This is the undriven axle of a rail cart; it turns with both wheels. All positions are from its middle and the same on both sides.

- Wheels: bore 55 H7, 80 wide, inner faces at 277 mm, to be pressed on from the ends. Each has a key 16 x 10 x 63, set 6 deep.
- Shaft seals: for a 55 mm shaft, running between 372 and 380.
- Bearings: 45 x 85 x 23, inner faces at 390; their shoulder must be at least 52 across.
- Lock nuts: M45 x 1.5, 13 thick, against the bearings.
- End caps: inner floors at 432.

The wheels, 250 across, stand on rails at 320. One wheel can carry 12.8 kN, with 2.6 kN of side thrust, while rolling at 31 rpm. Grease and dust. We build 40 carts a year, with one such axle each.

Everything goes on from the ends, so the diameters step down outward: 65 body, 55 wheel seat, 45 journal and thread.

From bearing middle to rail is 401.5 - 320 = 81.5 mm. With 12.8 kN that gives 1,040 N m, and the side thrust adds up to 2.6 x 125 = 325 N m. At the 55 mm seat (16,300 mm³) that makes 84 MPa in rotating bending. The shoulder's 1 mm radius about doubles it. The keyway under the pressed-on wheel is worse: it raises the 84 MPa about 2.5 times, to 210 MPa. C45 of this size stands about 240 MPa in rotating bending, so it bears that, but with little to spare.

The wheel seat is 55.05, for a press fit. The seal's land is ground to 54.9, so a wheel slides over it unharmed and grips only on its own seat. The body's 65 mm gives each wheel a 5 mm shoulder to be pressed against. The land's end is eased to 53.7, still above the 52 that the bearing needs.

A relief groove 42.6 across separates journal and thread. The ends stop at 429, 3 mm short of the caps. The axle is turned, keywayed, then ground on its seats.

The part in build123d (millimetres):

```python
"""Idle axle."""

import math
from build123d import *

GAUGE = 600
TREAD_W = 60
WHEEL_W = 80
SIDE_PLAY = 3
WHEEL_X = GAUGE / 2 - SIDE_PLAY - (WHEEL_W - TREAD_W)
WHEEL_BORE, WHEEL_FIT = 55, 0.05  # H7/s6
BODY_D, BODY_PLAY, SHOULDER_R = 65, 0.05, 1
SEAL_D = 55
SEAL_PLAY = 0.1
BEARING_D = 45
BEARING_W = 23
JOURNAL_FIT = 0.015
BEARING_X = 390
AXLE_END = 429
RELIEF_D = 42.6
RELIEF_W = 3
WHEEL_KEY = (16, 10, 63, 6, 4.3)
X = Vector(1, 0, 0)
Z = Vector(0, 0, 1)


def corners(sketch, *points):
    """The sketch's vertices at these points."""
    return [v for v in sketch.vertices() if any(math.hypot(v.X - x, v.Y - y) < 0.01 for x, y in points)]


SEAT_END, THREAD_START = WHEEL_X + WHEEL_W + 2, BEARING_X + BEARING_W + 1
BODY_R, WHEEL_SEAT_R, SEAL_R, JOURNAL_R = (BODY_D - BODY_PLAY) / 2, (WHEEL_BORE + WHEEL_FIT) / 2, (SEAL_D - SEAL_PLAY) / 2, (BEARING_D + JOURNAL_FIT) / 2
AXLE_ROOTS = [(JOURNAL_R, BEARING_X), (WHEEL_SEAT_R, WHEEL_X)]  # the shoulders' rounded corners


def axle_profile():
    """One half in (radius, z), from the end inward: thread, relief, journal, seal land, wheel seat, body."""
    thread, relief = BEARING_D / 2, RELIEF_D / 2
    return [(thread - 1.5, AXLE_END), (thread, AXLE_END - 1.5), (thread, THREAD_START), (relief, THREAD_START), (relief, THREAD_START - RELIEF_W), (JOURNAL_R, THREAD_START - RELIEF_W),
            (JOURNAL_R, BEARING_X), (SEAL_R - 0.6, BEARING_X), (SEAL_R, BEARING_X - 2), (SEAL_R, SEAT_END + 1), (WHEEL_SEAT_R, SEAT_END),
            (WHEEL_SEAT_R, WHEEL_X), (BODY_R - 0.5, WHEEL_X), (BODY_R, WHEEL_X - 0.5)]


WHEEL_KEYWAYS = [(s * (WHEEL_X + WHEEL_W / 2), WHEEL_BORE, WHEEL_KEY) for s in (-1, 1)]


def keyway(z, diameter, key):
    """The room for a parallel key on the +x side of a shaft."""
    width, height, length, depth, _ = key
    with BuildPart() as slot:
        with BuildSketch(Plane(origin=(diameter / 2 - depth, 0, z), x_dir=Z, z_dir=X)):
            SlotOverall(length, width)
        extrude(amount=height)
    return slot.part


keyways = WHEEL_KEYWAYS

half = axle_profile()
with BuildPart() as part:
    with BuildSketch(Plane.XZ) as section:
        Polygon((0, AXLE_END), *half, *((r, -z) for r, z in reversed(half)), (0, -AXLE_END), align=None)
        fillet(corners(section, *((r, side * z) for r, z in AXLE_ROOTS for side in (-1, 1))), SHOULDER_R)
    revolve(axis=Axis.Z)
    add([keyway(*slot) for slot in keyways], mode=Mode.SUBTRACT)

result = part.part
```
